Each free rear wheel of an outdoor sweeper runs on a fixed axle that stands out from the chassis. Sizes are in mm, outward from the chassis plate's outer face.

- Plate: 4.76 thick, with a 30.3 hole. Three M10 screws come from behind, at radius 33, at 90°, 210° and 330°.
- Two ball bearings, 25 × 52 × 15, sit at 15–30 and 62–77, with a loose sleeve between their inner rings. The inner rings are 33.6 across.
- The turning hub begins at 15 and is 70 across.
- A washer, 40 across and 6 thick, and an M16 lock nut 19.6 high clamp the inner rings.
- The wheel's middle is at 61. It carries 2,400 N with shocks.
- Water and salt. The yearly need is 600.

The load acts 46 mm outside the shoulder at the inner bearing, so the 25 mm journal bends there with 110 N·m. That is 110,000 / 1,534 = 72 MPa, well within C45. Corner loads will add to it, and C45 leaves room for them.

The axle is turned in one piece with its flange, 88 × 10 mm. Three M10 threads go right through the flange, so the screws are driven from inside the chassis. A 30 mm spigot, 4 mm long, centres it in the plate.

A 32 mm collar between flange and journal holds the hub 5 mm off the flange. It is smaller than the bearing's inner ring, so it touches nothing that turns.

The journal stops 1 mm short of the outer bearing's face. The washer therefore clamps the rings and never the axle. But at 40 mm it is wider than the inner ring: it laps 3.2 mm over the outer bearing's turning side, where it can rub the seal. The washer's designer is therefore asked to have it turned down to 32 mm before it is fitted. It is then as wide as the collar, and like the collar it stays on the inner ring. The M16 end reaches 103 mm, just through the nut. Zinc keeps off rust, but it also thickens the journal. A coat of 0.008 mm makes a 25.00 mm journal 25.016 mm, and the bearings no longer slide on. The journal is therefore drawn at 24.986 mm, which is its size with the zinc on: plated, it must measure 24.980 to 24.993 mm (g6). For that coat it is turned 0.016 mm smaller.

The model, in CadQuery:

```python
"""Stub axle."""

import cadquery as cq

STUB_BOLTS = (33, 90, 360, 3)  # radius, first angle, sweep, count
STUB_SHOULDER = 15
HUB_LONG = 62
STUB_END = STUB_SHOULDER + HUB_LONG
STUB_THREAD = (STUB_END + 2, STUB_END + 26)  # M16
STUB_JOURNAL = 24.986 / 2  # g6 for the bearings, measured over the zinc
STUB = [
    (0, -4),
    (15 - 0.5, -4), (15, -4 + 0.5),
    (15, 0),
    (44 - 0.5, 0), (44, 0.5),
    (44, 10 - 0.5), (44 - 0.5, 10),
    (16, 10),
    (16, STUB_SHOULDER),
    (STUB_JOURNAL, STUB_SHOULDER),
    (STUB_JOURNAL, STUB_END - 1 - 0.6), (STUB_JOURNAL - 0.6, STUB_END - 1),
    (8, STUB_END - 1),
    (8, STUB_THREAD[1] - 1), (8 - 1, STUB_THREAD[1]),
    (0, STUB_THREAD[1]),
]

bolt_holes = cq.Workplane("XY").polarArray(*STUB_BOLTS).circle(10 / 2).extrude(10)

axle = (
    cq.Workplane("XZ")
    .polyline(STUB)
    .close()
    .revolve(360, (0, 0, 0), (0, 1, 0))
    .cut(bolt_holes)
)

result = axle
```
